- Joins the base of a 20 kg robot arm to a slotted workshop table. Datum: centre of the plate's upper face, angles from x.
- Table: four M8 slot nuts on a 176 mm circle, which may be turned to any angle.
- Arm's base, on top: 150 mm across. Four M8 screws on a 132 mm circle at 45°, 135°, 225° and 315° reach 11 mm below its face.
- Two 8 mm dowels, 16 mm long, at 0° and 180° on the same circle. They may enter the base by up to 10 mm.
- An O-ring under the base needs an unbroken face from 112 to 116 mm diameter.
- A cable gland leaves the base at 270°. It covers radius 73.5 to 94.5 mm, 10 mm to either side, just above the plate.
- Overturning moment: 217 N m at peak.
- Room: a 250 mm circle. Mass: at most 1.5 kg.
- Dusty workshop; 1,500 a year.

The plate has to take two bolt circles and stay under 1.5 kg. A disc of 6061-T6, 220 mm across and 12 mm thick, weighs 1.2 kg; steel would weigh 3.6 kg. It is turned all over from a sawn blank, then drilled.

The thickness follows from the base screws: they reach 11 mm down, so their M8 threads go right through 12 mm. At 217 N m the most loaded one pulls 2 × 217 / (4 × 0.066) = 1.6 kN.

The table bolts sit in 14 mm counterbores, 8 mm deep, so their heads lie flush on 4 mm of metal. These start at radius 81 mm, outside the base. Their circle is turned by 15°: at 0° one bolt would lie under the cable gland. At 10° a hex key passes beside the gland, but the screw itself doesn't: its 13 mm head reaches to 8.8 mm from the gland's centreline, and the gland covers 10 mm, so with the arm in place this bolt can't be put in or taken out. At 15° the head stays 16.3 mm from the centreline, 6 mm clear of the gland.

The dowels sit 7 mm deep in reamed holes and stand out 9 mm, short of the 10 mm allowed. The upper edge has a 1 mm chamfer.

CAD program (CadQuery, mm):

```python
"""Mounting plate. Origin: centre of its lower face; the brief's datum, the upper face, is at z = 12."""

import cadquery as cq

CLEAR = {2: 2.4, 2.5: 2.9, 3: 3.4, 4: 4.5, 6: 6.6, 8: 9}
PLATE_D, PLATE_T, PLATE_EDGE, TABLE_PCD, TABLE_ANGLE = 220, 12, 1, 176, 15  # at this angle the table bolts' heads pass the gland
BASE_PCD = 132
DOWEL_D = 8
DOWEL_SEAT = 7

M8_SINK_D, TABLE_SINK = 14, 8

plate = (
    cq.Workplane("XY")
    .circle(PLATE_D / 2)
    .extrude(PLATE_T)
    .faces(">Z")
    .edges()
    .chamfer(PLATE_EDGE)
    .faces(">Z")
    .workplane(origin=(0, 0, PLATE_T))
    .polarArray(TABLE_PCD / 2, TABLE_ANGLE, 360, 4)  # M8 into the table's slot nuts
    .cboreHole(CLEAR[8], M8_SINK_D, TABLE_SINK)
    .faces(">Z")
    .workplane(origin=(0, 0, PLATE_T))
    .polarArray(BASE_PCD / 2, 45, 360, 4)  # M8 threads
    .hole(8)
    .faces(">Z")
    .workplane(origin=(0, 0, PLATE_T))
    .polarArray(BASE_PCD / 2, 0, 360, 2)  # 8 H7
    .hole(DOWEL_D, DOWEL_SEAT)
)

result = plate
```
